Background: this spring closes a battery clamp made of two hinged plastic levers, and pushes their handles apart.

- Arbor: a 10 mm pin on the pivot axis, with 14 mm between the lever walls.
- Each lever has a flat floor 17.9 mm from the pivot axis. With the clamp closed, the floors diverge by 29.5° toward the tails; opening swings the handles 55.7° together.
- Each floor has a bay for one end of the spring: 2.5 mm wide, centred 5.4 mm from mid-width, on opposite sides in the two levers, and closed by a ridge 30.2 mm from the pivot.
- Torque: at least 550 N mm at 19° of opening, at most 1,200 N mm fully open.
- Life: 5,000 openings, in damp garages.
- Quantity: 500,000 a year.

A torsion spring fits round the pin and leaves the handles clear. I use 2 mm spring wire, coiled and bent on a wire former, then zinc-plated against damp and baked.

With a mean diameter of 13.5 mm and 5.3 turns, the rate is about 11.5 N mm a degree. It is fitted wound by 38°, of which 35° remains once the coil settles on the pin. That gives 54° x 11.5 = 620 N mm at 19° and 1,043 N mm fully open.

Bending stress then is 1,330 MPa, and about 1,490 MPa at the inside of the coil, against a strength of about 2,000 MPa. Life is to be tested.

Opening winds the coil tighter. Its bore shrinks from 11.5 to 11.1 mm, still wider than the pin. The 2.1 mm pitch leaves gaps for the coil to grow into, and it is 13.1 mm long between the walls.

The legs run down at 22° and end in feet that lie flat on the floors for about 5 mm.

The part in CadQuery (millimetres):

```python
"""Spring, drawn as it sits, already wound, with the clamp closed.

Origin on the pivot axis at mid-width, x along the lower lever's floor toward the tail, z toward the upper lever.
"""

from math import cos, radians, sin, tan
import cadquery as cq

closed_angle = 29.5  # between the backs of the two levers
back_z = -20
floor_t = 2.1
wire_d, coil_d, coils, coil_pitch = 2, 13.5, 5, 2.1
leg_angle = 22
knee_r = 4
foot_l = 6
floor_z = back_z + floor_t


def polar(r, angle):
    return cq.Vector(r * cos(radians(angle)), r * sin(radians(angle)))


def meet(p, p_angle, q, q_angle):
    """Where two lines cross, each given by a point and an angle."""
    p, across = cq.Vector(p), polar(1, q_angle + 90)
    return p + polar((cq.Vector(q) - p).dot(across) / polar(1, p_angle).dot(across), p_angle)


wrap = coils * 360 + 180 - closed_angle - 2 * leg_angle
leg_y = coil_pitch * wrap / 720
leg_root = polar(coil_d / 2, 270 - leg_angle)
knee = meet(leg_root, -leg_angle, (0, floor_z + wire_d / 2), 0)
toe = knee + cq.Vector(foot_l, 0)

# The coil is drawn centred; in use it settles onto the pin and gives up about 3 degrees of preload
bend = knee_r * tan(radians(leg_angle / 2))  # from the knee's corner to the ends of its arc
leg = (
    cq.Workplane("XZ", origin=(0, -leg_y, 0))
    .moveTo(toe.x, toe.y)
    .lineTo(knee.x + bend, knee.y)
    .tangentArcPoint(knee + polar(bend, 180 - leg_angle), relative=False)
    .lineTo(leg_root.x, leg_root.y)
    .wire()
)
other_leg = leg.rotate((0, 0, 0), (1, 0, 0), 180).rotate((0, 0, 0), (0, 1, 0), -closed_angle)

steps = 24 * coils
turns = [(polar(coil_d / 2, 270 - leg_angle - wrap * k / steps), leg_y * (2 * k / steps - 1)) for k in range(steps + 1)]
ways = polar(1, 180 - leg_angle), polar(1, closed_angle + leg_angle)
coil = cq.Edge.makeSpline(
    [cq.Vector(p.x, y, p.y) for p, y in turns],
    tangents=[cq.Vector(t.x, 0, t.y) for t in ways],
    scale=False,
)
path = cq.Wire.assembleEdges([*leg.edges().vals(), coil, *other_leg.edges().vals()])

result = cq.Workplane("ZY", origin=(toe.x, -leg_y, toe.y)).circle(wire_d / 2).sweep(path)
```
